Between a cart's frame and each of its four caster pads there is a vertical gap of 57 mm, and this part fills it and carries the caster's load; the cart works indoors, and 480 pieces are needed a year. Taking the caster's swivel axis as datum, the frame member above is a 40 mm wide square steel tube with 3 mm walls that runs across the cart, and the pad below is a 130 x 100 mm steel plate with M10 screws on a 105 x 80 mm pattern, its long side along or across that tube. The load is 2.3 kN upward, and it can act up to 50 mm off the axis in any direction.

The offset wheel adds a bending moment of 2.3 kN x 50 mm = 115 N m to the 2.3 kN of compression. A solid block would carry it but adds weight for nothing, so I cut a short length of 80 x 40 x 3 tube in S235 and stand it on end.

Its 80 mm side runs along the frame tube. The two long walls then stand directly under that tube's side walls, so the load passes from wall to wall instead of bending the tube's underside, and each side offers an 80 mm weld. About its weaker axis the section modulus is 8.8 cm3, which gives 13 MPa of bending and 3.5 MPa of compression.

Either way round, the tube's corners stay at least 23 mm from the pad's screw centres. The piece is sawn square to 57 mm and needs no other work.

CAD program (FreeCAD, mm):

```python
"""Riser."""

import FreeCAD as App
import Part
from FreeCAD import Vector

DECK_TOP = 335
SKIRT = 110
SKIN = 3
DECK_UNDER = DECK_TOP - SKIN
SKIRT_FOOT = DECK_TOP - SKIRT
TUBE, TUBE_WALL, TUBE_R = 40, 3, 5  # EN 10219 square tube
BEAM_UNDER = DECK_UNDER - TUBE
PAD_T = 10
RISER_W, RISER_L = 80, BEAM_UNDER - SKIRT_FOOT - PAD_T


def rounded_bar(length, width, height, radius):
    """A bar along X, centred on the origin, with its long edges rounded."""
    bar = Part.makeBox(length, width, height, Vector(-length / 2, -width / 2, -height / 2))
    long_edges = [e for e in bar.Edges if abs(e.CenterOfMass.x) < 1e-6]
    return bar.makeFillet(radius, long_edges)


def frame_tube(length, width):
    """A tube along X."""
    outside = rounded_bar(length, width, TUBE, TUBE_R)
    inside = rounded_bar(length, width - 2 * TUBE_WALL, TUBE - 2 * TUBE_WALL, TUBE_R - TUBE_WALL)
    return outside.cut(inside)


def make_riser():
    """Drawn lying down: X is the caster's swivel axis, with x = 0 at half the riser's height, and Y runs along the frame tube above."""
    return frame_tube(RISER_L, RISER_W)


result = make_riser()
Part.show(result)
```
